We need the top plate of a small outdoor rover's arch frame, one a year. Datum is its centre, with y toward the gearbox end.

- Ends: inclined plates, 254 mm wide, meet it at y = ±152.4.
- Gussets below, 6.35 thick, at x = ±114.3: 6.35 mm square tabs at 17 and 59 from each end, to be welded, and a captive 4-40 nut at 38.
- Two ribs below, at x = ±8: seven tapped 4-40 holes each, 38.1 apart about y = 0.
- Two 6 kg gearmotors below: tapped M6 at x = ±58.3 and ±96.4, y = 15, 76 and 137; 16 mm bosses, which need access from above, at x = ±36, y = 39 and 115.
- Control box on top, seated flat: four M6 screws at 152.4 x 101.6 about y = -76.2.

It carries 15 kg through 2.5 g bumps. The ribs take the frame's main bending.

The ribs carry the bending, so the deck can be thin: 3.175 mm 6061-T6, which welds to the gussets' tabs. It is laser-cut to 304.8 x 254, then drilled and countersunk from the outer face.

The box lies over some of the rib screws, so all the 4-40 heads must sit flush. An 82° sink of 6.7 mm is 1.9 mm deep and leaves 1.3 mm of plate under it. The gearmotor bolts lie outside the box's half and get plain 6.8 mm holes.

Tab holes are 6.85 mm square, 0.25 mm of play a side, so the gussets drop in and the weld fills the rest. Windows of 22 mm leave 3 mm round each gearbox boss.

An M6 thread would have only three turns in this plate. The box's four holes are therefore 8.7 mm, for clinch nuts pressed in from below.

CAD program (CadQuery, mm):

```python
"""Deck, drawn upside down: its outer (top) face is z = 0, and +z points to the ribs, gussets and gearmotors."""

import cadquery as cq

SIDES = (1, -1)  # right, left
ENDS = (1, -1)  # A, B
SMALL_CLEAR = 3.4
SMALL_SINK = 6.7
SINK_ANGLE = 82
SHEET, PLATE = 3.175, 6.35
DECK_L, DECK_W = 304.8, 254
BOX_Y, BOX_HOLES = -76.2, (152.4, 101.6)  # the control box stands on the flat B half, on four M6 clinch nuts
CLINCH_SHANK = (8.7, 0.9)
GUSSET_X = 114.3
TAB_AT, TAB_L, TAB_PLAY = (17, 59), 6.35, 0.5
GUSSET_SCREW_AT = 38
SPINE_X, SPINE_PITCH, SPINE_HOLES = 8, 38.1, 7
MOTOR_X = 72.6
MOUNT_HOLES = [(x, y) for x in (-14.3, 23.8) for y in (15, 76, 137)]
MOUNT_CLEAR = 6.8
RELEASE_AT = (-36.6, 115)
VENT_AT = (-36.6, 39)
DECK_WINDOW = 22


def tab_holes(start, way):
    return [(s * GUSSET_X, start + way * at) for s in SIDES for at in TAB_AT]


DECK_TABS = [p for e in ENDS for p in tab_holes(e * DECK_L / 2, -e)]
DECK_GUSSET_SCREWS = [(s * GUSSET_X, e * (DECK_L / 2 - GUSSET_SCREW_AT)) for e in ENDS for s in SIDES]
SPINE_STATIONS = [(k - (SPINE_HOLES - 1) / 2) * SPINE_PITCH for k in range(SPINE_HOLES)]
DECK_SPINE_SCREWS = [(s * SPINE_X, y) for y in SPINE_STATIONS for s in SIDES]
BOX_NUTS = [(s * BOX_HOLES[0] / 2, BOX_Y + e * BOX_HOLES[1] / 2) for s in SIDES for e in ENDS]
DECK_MOUNTS = [(s * (MOTOR_X + x), y) for s in SIDES for x, y in MOUNT_HOLES]
DECK_WINDOWS = [(s * (MOTOR_X + x), y) for s in SIDES for x, y in (RELEASE_AT, VENT_AT)]

deck = (
    cq.Workplane("XY")
    .rect(DECK_W, DECK_L)
    .pushPoints(DECK_TABS)
    .rect(PLATE + TAB_PLAY, TAB_L + TAB_PLAY)
    .pushPoints(DECK_MOUNTS)
    .circle(MOUNT_CLEAR / 2)
    .pushPoints(DECK_WINDOWS)  # for the gearboxes' freewheel stubs and filler plugs
    .circle(DECK_WINDOW / 2)
    .pushPoints(BOX_NUTS)
    .circle(CLINCH_SHANK[0] / 2)
    .extrude(SHEET)
)

# screws sink into the outer face; their pattern is symmetric about both axes
deck = (
    deck.faces("<Z")
    .workplane(origin=(0, 0, 0))
    .pushPoints(DECK_GUSSET_SCREWS + DECK_SPINE_SCREWS)
    .cskHole(SMALL_CLEAR, SMALL_SINK, SINK_ANGLE)
)

result = deck
```
